Background: a robot's eye pans on a carrier and tilts on the carrier's ends. The ball is what the visitor sees. Twenty are needed a year.

Datum: ball centre, z along the gaze, x to the side, y up.
- Lids with an inner radius of 32.6 mm slide over it. The visitor sees it through a 57 mm opening.
- The carrier's bar, 7 mm square and 49 mm long, lies on x. Its ends hold 3 mm pivots. The ball tilts ±40° about them.
- A servo's mount on the carrier reaches 11.5 mm above the axis and begins 3.5 mm in front of it.
- The carrier's pan pivot stands under the bar, on the y axis. It turns in a fixed post 8 mm across, and its 7 mm head ends 15.6 mm below the ball centre.
- The tilt link is 2 mm thick and ends at (10, 9.5, 3.1), on the -x side of that point. Its screw comes from -x, with a 4.4 mm head and an M2 thread.
- Behind the ball other parts pass close by as it pans ±45°: end within 4 mm behind the centre.
- A coloured iris disc, 28 mm across with a flat back, sits in front, flush with the ball.

The outside must be truly round, with 0.6 mm to the lids, so I turn a 64 mm ball from ABS rod. Its back is then milled hollow in soft jaws, and it is painted white.

The back is cut off 3.5 mm behind the centre, and there only two cheeks remain, 49.4 mm apart, to hold the reamed 3 mm pivot holes. The main pocket has a radius of 27.5 mm and is 11 mm deep. Looking up 40°, the mount's front top corner comes 3.5 cos 40° + 11.5 sin 40° = 10.1 mm forward, so it clears. A narrower pocket goes on to 19.5 mm. It takes out mass, and the tilt needs it too: looking down 40°, the pan pivot's head comes 3.5 cos 40° + 15.6 sin 40° = 12.7 mm forward, deeper than the main pocket. The thinnest wall round the pockets is 2.4 mm.

A 5 mm lug left standing in the pocket holds an M2 insert for the link. A 4.6 mm hole through the opposite side lets the screw and driver in. The iris seat is 28.25 mm wide and flat, 26.5 mm from the centre.

One trade-off: from about 25° of pan, a pivot hole, and on one side the driver's hole too, turns into the visible opening.

The part in OpenSCAD (millimetres):

```openscad
// Eyeball. It looks along z. Its back is hollowed round the carrier, but for the two cheeks that it pivots by and the lug for the tilt link.

$fn = 128;
eps = 0.01;

HORN_Z = 5.5;
HORN_T = 2;
HORN_TOP = HORN_Z + HORN_T;
LINK_T = 2;
BALL_R = 32;
IRIS_SEAT = 26.5;
IRIS_SEAT_D = 28.25;
BALL_BACK = 3.5;                            // its cheeks reach so far behind the centre
BALL_POCKETS = [[27.5, 11], [22, 19.5]];    // radius and depth of its hollow
POCKET_ROUND = 4.2;
TILT_LUG = [5, 6];                          // the lug for the tilt link: thickness, and its end over the centre
DRIVER_HOLE = 4.6;
EYE_CRANK = 10;
SWING_HALF = 24.5;
BALL_PIVOT_D = 3;
END_PLAY = 0.2;
TILT_ANGLE = 108;

TILT_PIN = EYE_CRANK * [cos(TILT_ANGLE), sin(TILT_ANGLE)];
TILT_LUG_X = HORN_TOP + 0.5 + LINK_T;
BALL_GAP = 2 * (SWING_HALF + END_PLAY);
TILT_SEAT = [TILT_LUG_X, TILT_PIN[1], -TILT_PIN[0]];

wide = BALL_POCKETS[0][0];
shallow = BALL_POCKETS[0][1];
narrow = BALL_POCKETS[1][0];
deep = BALL_POCKETS[1][1];

// A cylinder from a point, along x.
module rod_x(at, d, length) {
    translate(at) rotate([0, 90, 0]) cylinder(d = d, h = length);
}

// Rounds the outer corners of a profile.
module rounded(r) {
    offset(r = r) offset(delta = -r) children();
}

module wide_pocket() {
    rounded(POCKET_ROUND) difference() {
        intersection() {
            circle(wide);
            square([BALL_GAP, 2 * BALL_R], center = true);
        }
        translate([TILT_LUG_X, TILT_LUG[1]]) square([TILT_LUG[0], BALL_R]);
    }
}

module narrow_pocket() {
    rounded(POCKET_ROUND) difference() {
        circle(narrow);
        translate([TILT_LUG_X, -BALL_R]) square([BALL_R, 2 * BALL_R]);
    }
}

module ball() {
    difference() {
        sphere(BALL_R);

        // the flat back, and the gap between the cheeks
        translate([-BALL_R - 1, -BALL_R - 1, -BALL_R - 1])
            cube([2 * BALL_R + 2, 2 * BALL_R + 2, BALL_R + 1 - BALL_BACK]);
        translate([-BALL_GAP / 2, -BALL_R - 1, -BALL_BACK - 1])
            cube([BALL_GAP, 2 * BALL_R + 2, BALL_BACK + 1]);

        // the hollow
        translate([0, 0, -eps]) linear_extrude(shallow + eps) wide_pocket();
        translate([0, 0, shallow - eps]) linear_extrude(deep - shallow + eps) narrow_pocket();

        // the iris seat
        translate([0, 0, IRIS_SEAT]) cylinder(d = IRIS_SEAT_D, h = BALL_R - IRIS_SEAT + 1);

        // the pivots
        rod_x([-BALL_R - 1, 0, 0], BALL_PIVOT_D, 2 * BALL_R + 2);

        // the link's screw
        rod_x(TILT_SEAT - [eps, 0, 0], 3, TILT_LUG[0] + 2 * eps);

        // the driver's way to the link's screw
        rod_x(TILT_SEAT - [2 * BALL_R + eps, 0, 0], DRIVER_HOLE, 2 * BALL_R);
    }
}

ball();
```
